- Knob for a 120-minute clockwork timer on an oven's control panel. The cook winds it and reads the time left.
- Shaft: 6 mm with a flat at 4.6 mm, reaching 22 mm out from the panel; the flat is 12 mm long. It turns 270° anticlockwise from off, which is at nine o'clock.
- Two screw heads, 7.6 mm across and 2.2 mm high, stand on the panel 14 mm either side of the shaft. The knob should hide them.
- The panel ends 39.5 mm below the shaft.
- It goes on from the front by push, without tools, and must not work loose.
- Wet or greasy fingers, warm panel, detergents.
- 2,000 a year.

Grease, warmth and detergent suit nylon, so this is PA6, injection moulded in black. Scale and off mark are moulded in as grooves, so there is no print to wear away.

A skirt 58 mm across carries 13 marks, one every 10 minutes, 22.5° apart. Above it a 40 mm grip stands 28 mm high in all, with ten flutes that deepen toward the front. They give wet fingers a hold and still let the mould open straight.

Marks alone are all alike, and the time left could not be read surely from them. So the figures 0, 30, 60, 90 and 120 stand inside their marks, 3 mm high and upright when they come to nine o'clock. The skirt has only 5.7 mm between grip and marks, so the figures are narrow, and 120 takes 4.5 mm. They need an index on the panel, which is asked of the panel's designer: a line at nine o'clock, 0.9 mm wide, from 31 to 37 mm from the shaft's centre, which starts 2 mm clear of the rim.

Marks and figures are sunk parallel to the shaft. Sunk square to the sloping skirt, the marks' inner ends would undercut the mould's pull by 0.1 mm.

The knob is hollow, with walls of 2.1 to 3.2 mm. That keeps sink marks small and makes room for the screw heads, since the rim runs only 1 mm off the panel. A sink mark may still show in the dished middle, where the boss's root, 3.3 mm thick, meets a face of 2.4 mm; the mould gives the face a fine texture to mask it.

Inside, a boss joined by cross ribs takes the last 8 mm of the shaft. Its D-shaped socket is 0.35 mm larger all round than the shaft, to hold a barbed steel spring. The spring grips the metal and bites into the nylon, so a push fit stays tight where bare plastic would creep.

The part in FreeCAD (millimetres):

```python
"""Timer knob. z = 0 is the rim's edge, 1 mm off the panel; z points at the cook and y up."""

import math

import FreeCAD as App
import Part
from FreeCAD import Vector

DIAL_SHAFT = 6
DIAL_FLAT = 4.6
DIAL_SEAT = 14
DIAL_TIP = 22
DIAL_TURN = 270
KNOB_D, KNOB_GRIP, KNOB_H, KNOB_WALL, KNOB_SKIRT, KNOB_GAP, KNOB_SPRING, FLUTES = 58, 40, 28, 2.4, 6, 1, 0.35, 10

ORIGIN, Z_AXIS = Vector(0, 0, 0), Vector(0, 0, 1)


def prism(points, direction):
    outline = Part.makePolygon(points + points[:1])
    return Part.Face(outline).extrude(direction)


def turned(*profile):
    """A body of revolution about z, from (radius, z) corners."""
    points = [Vector(radius, 0, z) for radius, z in profile]
    outline = Part.makePolygon(points + points[:1])
    return Part.Face(outline).revolve(ORIGIN, Z_AXIS, 360)


def d_section(play, z, height):
    radius = DIAL_SHAFT / 2 + play
    flat = DIAL_FLAT - DIAL_SHAFT / 2 + play
    half = math.sqrt(radius**2 - flat**2)
    left, right = Vector(-half, flat, z), Vector(half, flat, z)
    outline = Part.Wire([
        Part.Arc(left, Vector(0, -radius, z), right).toShape(),
        Part.LineSegment(right, left).toShape(),
    ])
    return Part.Face(outline).extrude(Vector(0, 0, height))


def make_knob():
    rim, grip, top = KNOB_D / 2, KNOB_GRIP / 2, KNOB_H - KNOB_WALL - 0.6
    seat, hold = DIAL_SEAT - KNOB_GAP, DIAL_TIP - DIAL_SEAT
    boss = Vector(0, (DIAL_FLAT - DIAL_SHAFT) / 2, seat)

    # hollow, with a boss for the steel spring that grips the D-shaft
    room = turned(
        (0, 0),
        (rim - KNOB_WALL, 0),
        (grip - KNOB_WALL - 0.3, KNOB_SKIRT - KNOB_WALL),
        (grip - KNOB_WALL - 1.5, top),
        (0, top),
    ).cut(Part.makeCone(5, 5.2, top - seat, boss))
    rib_height = top - seat - hold
    rib_foot = 1.5 - 2 * rib_height * math.tan(math.radians(0.7))
    rib = prism(
        [
            Vector(-grip, -rib_foot / 2, seat + hold),
            Vector(-grip, rib_foot / 2, seat + hold),
            Vector(-grip, 1.5 / 2, top),
            Vector(-grip, -1.5 / 2, top),
        ],
        Vector(KNOB_GRIP, 0, 0),
    )
    for turn in (0, 90):
        room = room.cut(rib.rotated(ORIGIN, Z_AXIS, turn))
    room = room.fuse(d_section(KNOB_SPRING, seat, hold))
    room = room.fuse(Part.makeCone(2.2, 1.9, top - seat, boss)).removeSplitter()

    knob = turned(
        (0, 0), (rim, 0), (rim - 0.1, 2), (grip, KNOB_SKIRT), (grip - 1.2, KNOB_H), (0, KNOB_H)
    )
    knob = knob.makeFillet(1.2, [edge for edge in knob.Edges if edge.BoundBox.ZMin > KNOB_H - 0.01])
    flute = Part.makeCone(4.9, 7.3, KNOB_H - KNOB_SKIRT, Vector(grip + 5, 0, KNOB_SKIRT + 2))
    flutes = [flute.rotated(ORIGIN, Z_AXIS, 360 * i / FLUTES) for i in range(FLUTES)]
    dish = Part.makeSphere(70, Vector(0, 0, KNOB_H + 69.3), Vector(0, 1, 0))
    off_mark = Part.makeBox(4.5, 0.9, 0.3, Vector(-grip, -0.9 / 2, KNOB_H - 0.3))
    return (
        knob.cut(flutes)
        .cut(dish)  # dished middle; the mould gives this face a fine texture
        .cut(off_mark)  # off mark
        .cut(room)
    )


def on_skirt(radius, angle):
    """A place on the knob's skirt, clockwise from the off mark at nine o'clock."""
    fall = (KNOB_SKIRT - 2) / ((KNOB_D - KNOB_GRIP) / 2)
    return App.Placement(ORIGIN, App.Rotation(Z_AXIS, 180 - angle)) * App.Placement(
        Vector(radius, 0, KNOB_SKIRT - fall * (radius - KNOB_GRIP / 2)), App.Rotation()
    )


# strokes of the figures, 3 mm high: middle x and y, length along x, width along y
TOP, MIDDLE, FOOT = ((0.75, y, 1.5, 0.5) for y in (1.25, 0, -1.25))
LEFT, RIGHT = ((x, 0, 0.5, 3) for x in (0.25, 1.25))
HIGH_LEFT, HIGH_RIGHT = ((x, 0.625, 0.5, 1.75) for x in (0.25, 1.25))
LOW_LEFT, LOW_RIGHT = ((x, -0.625, 0.5, 1.75) for x in (0.25, 1.25))
DIGITS = {
    "0": (TOP, LEFT, RIGHT, FOOT),
    "1": (LEFT,),
    "2": (TOP, HIGH_RIGHT, MIDDLE, LOW_LEFT, FOOT),
    "3": (TOP, MIDDLE, RIGHT, FOOT),
    "6": (TOP, LEFT, MIDDLE, LOW_RIGHT, FOOT),
    "9": (TOP, HIGH_LEFT, MIDDLE, RIGHT, FOOT),
}


def groove(x, y, length, width):
    """A groove whose floor follows the skirt; its sides are parallel to the shaft, so that the mould opens straight."""
    fall, ends = math.tan(math.radians(24)), (x - length / 2, x + length / 2)
    floor, roof = (
        [Vector(end, y - width / 2, rise - fall * end) for end in ends] for rise in (-0.3, 0.3)
    )
    return prism(floor + roof[::-1], Vector(0, width, 0))


def figure(text, place):
    """Digits that run inward from a place on the skirt, upright when they come to nine o'clock."""
    strokes, start = [], 0
    for digit in text:
        for x, y, length, width in DIGITS[digit]:
            strokes.append(groove(-start - x, -y, length, width))
        start += 1 if digit == "1" else 2
    return strokes[0].multiFuse(strokes[1:]).removeSplitter().transformed(place.toMatrix())


mark = groove(0, 0, 2.2, 0.9)
marks = [
    mark.transformed(on_skirt(26.8, DIAL_TURN * step / 12).toMatrix()) for step in range(13)
]  # every 10 minutes

knob = make_knob().cut(marks)
for step in range(0, 13, 3):  # a figure every 30 minutes
    knob = knob.cut(figure(str(10 * step), on_skirt(24.9, DIAL_TURN * step / 12)))

result = knob.removeSplitter()
Part.show(result)
```
